- Suction mouth under a robot vacuum: gathers air and dirt from a wide strip of floor into a narrow duct. 50,000 a year.
- Datum: robot's centre on the floor, front toward -y, mm.
- Chassis floor: z 8 to 10, with an opening 74.3 x 13.5, y -28.5 to -15.
- Duct above: 50.6 x 7.1, centred at y -20, starting at z 12. It is part of the bin, which has 0.5 of play each way.
- Screw points for 2.6 screws at (±80, -34.6): bosses start at z 10, behind 8.3 holes in the floor.
- A rubber lip hangs behind the mouth. Its front face is at y -12.5 for 80 across, then runs forward at 35° for 26 on each side. Its 0.8 foot reaches 2.3 ahead of that face. It lies in a recess 0.8 deep in the chassis' underside, flush with z 8, and must be held there.
- A battery cover begins ahead of y -42.6. Keep everything above z 5.
- Flow: 2 to 3 litres a second, with crumbs and grit.

The mouth must be wide and the duct narrow, with hardly any height between them. I mould the funnel in ABS as one frame that screws on from below, so the rubber lip, which is glued to it, can be changed with it.

The mouth is 76 x 13 mm at z 6.4 and narrows to 50 x 6.5 mm at z 9. There 325 mm² gives 6 to 9 m/s. A neck with 1.2 mm walls goes on to z 11.7, just short of the bin's duct. Its bore is 0.3 mm smaller all round than that duct, so no step faces the dirt while the bin sits central. With the bin's 0.5 mm and the frame's 0.15 mm of play both taken up, an edge of 0.35 mm can.

A spigot fills the chassis opening with 0.15 mm all round and places the frame. The plate is 1.6 mm thick. Its rear edge follows the lip's front face, wings included, so it traps the foot in its recess, without squeezing it, and leaves the blades free to swing back.

Two cups, 8 mm across, enter the chassis holes and sink the screw heads above the underside, where nothing can catch on them.

CAD program (build123d, mm):

```python
"""Inlet frame. Suction mouth, a funnel that runs up to the bin's flue; its rear edge stands before the lip"""

import math
from build123d import *

DRAFT = 0.7  # degrees, in the recesses for the screws' heads; the outside walls have 2 or 3
WALL, THIN = 2, 1.6  # the chassis' floor; this frame's plate
CLEAR_D = 2.9
BASE_Z = 8
FLOOR_Z = BASE_Z + WALL
COVER_Z = BASE_Z - THIN
CUP_D = 8
CUP_SEAT_Z = 8.7
FLUE_Y, FLUE_W, FLUE_L = -20, 50, 6.5  # the fan's 2 to 3 litres a second rise in it at 6 to 9 m/s
INLET_Y, INLET_W, INLET_L, INLET_SCREW = -22.25, 76, 13, (80, -34.6)  # the mouth, which narrows into the flue
LIP_Y, LIP_W, LIP_WING, LIP_SWEEP = -12.5, 80, 26, 35  # front face of the rubber lip, and its two wings
LIP_FOOT = 2.3
BIN_Z0 = 12


def lean(height, angle=DRAFT):
    return abs(height) * math.tan(math.radians(angle))


def both(*places):
    return [(side * x, y) for side in (1, -1) for x, y in places]


def panel(x0, x1, y0, y1, r=0.0):
    with BuildSketch() as sketch:
        with Locations(((x0 + x1) / 2, (y0 + y1) / 2)):
            RectangleRounded(abs(x1 - x0), abs(y1 - y0), r) if r else Rectangle(abs(x1 - x0), abs(y1 - y0))
    return sketch.sketch


def outline(points, r=0.0):
    with BuildSketch() as sketch:
        Polygon(*points, align=None)
        if r:
            fillet(sketch.vertices(), r)
    return sketch.sketch


def drafted(sketch, z0, z1, mode=Mode.ADD, draft=DRAFT, r=0.0):
    """Extrudes a sketch that lies at z0 to z1, narrowing on the way; r rounds its far end."""
    solid = extrude(sketch, abs(z1 - z0), taper=draft, mode=Mode.PRIVATE)
    if r:
        solid = solid.fillet(r, solid.faces().sort_by(Axis.Z)[-1].edges())
    add((solid if z1 > z0 else solid.mirror(Plane.XY)).moved(Pos(0, 0, z0)), mode=mode)


def straight(sketch, z0, z1, mode=Mode.ADD):
    drafted(sketch, z0, z1, mode, draft=0)


def pegs(places, d, z0, z1, mode=Mode.ADD, draft=DRAFT):
    """Round bosses or cored holes, d across at z0 and narrowing toward z1."""
    radii = (d / 2, d / 2 - lean(z1 - z0, draft))[::1 if z1 > z0 else -1]
    with Locations(*[(x, y, (z0 + z1) / 2) for x, y in places]):
        Cone(*radii, abs(z1 - z0), mode=mode) if draft else Cylinder(d / 2, abs(z1 - z0), mode=mode)


def holes(places, d, z0, z1, lead_in=0.0):
    """Plain holes from their mouth at z0 to z1."""
    pegs(places, d, z0, z1, Mode.SUBTRACT, draft=0)
    if lead_in:
        pegs(places, d + 2 * lead_in, z0, z0 + math.copysign(lead_in, z1 - z0), Mode.SUBTRACT, draft=45)


LIP_BLADES = [(Pos(0, LIP_Y, 0), LIP_W)] + [(Pos(side * LIP_W / 2, LIP_Y, 0) * Rot(0, 0, -side * LIP_SWEEP) * Pos(side * LIP_WING / 2, 0, 0), LIP_WING) for side in (1, -1)]


def screw_cups(places):
    """Cups in a cover that sink its screws' heads and locate it in the chassis."""
    pegs(places, CUP_D, BASE_Z, FLOOR_Z, draft=3)
    pegs(places, CUP_D - 2.4, COVER_Z, CUP_SEAT_Z, Mode.SUBTRACT)
    holes(places, CLEAR_D, CUP_SEAT_Z, FLOOR_Z)


def flue(grow):
    return panel(-FLUE_W / 2 - grow, FLUE_W / 2 + grow, FLUE_Y - FLUE_L / 2 - grow, FLUE_Y + FLUE_L / 2 + grow, 2 + grow)


def inlet_spigot(grow):
    return panel(1 - INLET_W / 2 - grow, INLET_W / 2 - 1 + grow, INLET_Y - INLET_L / 2 + 0.4 - grow, LIP_Y - LIP_FOOT - 0.3 + grow, 3 + grow)


def lip_line(behind, longer=0.0):
    """Knee and wing tip on the left, of a line so far behind the lip's front face."""
    tip = LIP_BLADES[1][0] * Pos(LIP_WING / 2 + longer, behind, 0)
    return [(LIP_W / 2 + lean(1, LIP_SWEEP / 2) * behind, LIP_Y + behind), tuple(tip.position)[:2]]


def mirrored(half):
    return half + [(-x, y) for x, y in half[::-1]]


(x, y), (knee, tip), half = INLET_SCREW, lip_line(0), CUP_D / 2 + 2.4
with BuildPart() as frame:
    drafted(outline(mirrored([(x + half, y - half), (x + half, tip[1]), tip, knee]), 3), BASE_Z, COVER_Z, draft=2)
    drafted(inlet_spigot(0), BASE_Z, FLOOR_Z, draft=3)
    drafted(flue(1.2), FLOOR_Z, BIN_Z0 - 0.3, draft=3)
    with BuildSketch(Plane.XY.offset(COVER_Z)):
        add(panel(-INLET_W / 2, INLET_W / 2, INLET_Y - INLET_L / 2, INLET_Y + INLET_L / 2, 3))
    with BuildSketch(Plane.XY.offset(FLOOR_Z - 1)):
        add(flue(0))
    loft(ruled=True, mode=Mode.SUBTRACT)
    straight(flue(0), FLOOR_Z - 1, BIN_Z0, Mode.SUBTRACT)
    screw_cups(both(INLET_SCREW))

result = frame.part
```
